The feed chain of a drilling mast is tightened by pushing its idler along the mast with two M20 set screws, one on each side. This part is the fixed abutment for one screw. It sits on the flat outer face of a 15 mm steel cheek, and the screw's axis runs parallel to that face, 20 mm from it. The chain can press each screw back with 92 kN. A flat lock nut, 30 mm across flats, tightens against the side away from the idler. The 150 mm screw has to keep 75 mm of travel. At the near end of that travel the steel block that carries the idler's pin, which slides on the same face of the cheek, comes within 5 mm of this part. Forty a year, in mud and grout.

All the load goes through the thread, so its length comes first. I make the block 40 mm thick along the screw, twice the thread's diameter. Counting half of the cylinder 20 x 40 mm as metal in shear, 92 kN gives 73 MPa.

The screw stands 20 mm off the cheek, which tips the block with 92 x 0.02 = 1.84 kNm. On a foot 40 long and 60 high that is 115 MPa at the edges, plus 38 MPa of shear, so it is welded all round. Outward the block measures 55 mm, leaving 25 mm of metal beyond the thread, and its end is broad enough to give the lock nut a full seat.

Along square edges, though, a fillet would be in the way: the nut's corners turn some 3 mm from the cheek, so the nut would ride on the weld, and at the other end the idler's block needs all but 5 mm. So both 60 mm edges of the foot have a bevel of 7 mm at 45 degrees, and the welds there are ground flush with the ends; the 40 mm edges take 7 mm fillets. Counting 5 mm of throat all round, with the bevels' welds inside the foot's 40 mm, the weld then carries 154 MPa from the tipping and 92 MPa of shear, together 222 MPa, which S355 bears.

At 40 mm the plate is too thick for our laser, so the blank is flame-cut from S355. Besides the bevels, the only machined feature is the M20 thread, tapped right through. The welds in the bevels come within 3 mm of its mouths, so the tap is run through once more after welding and grinding.

The part in CadQuery (millimetres):

```python
"""Tension lug. The screw's axis is z; the cheek's face lies at x = -20, and the lock nut bears on z = 0."""

import cadquery as cq

TENSION_BLOCK = 40

result = (
    cq.Workplane("XY")
    .box(TENSION_BLOCK / 2 + 35, 60, 40, centered=(False, True, False))
    .translate((-TENSION_BLOCK / 2, 0, 0))
    .faces("<X")
    .edges("|Y")
    .chamfer(7)  # for the welds at the foot's ends, ground flush
    .faces(">Z")
    .workplane(origin=(0, 0, 0))
    .hole(20)
)
```
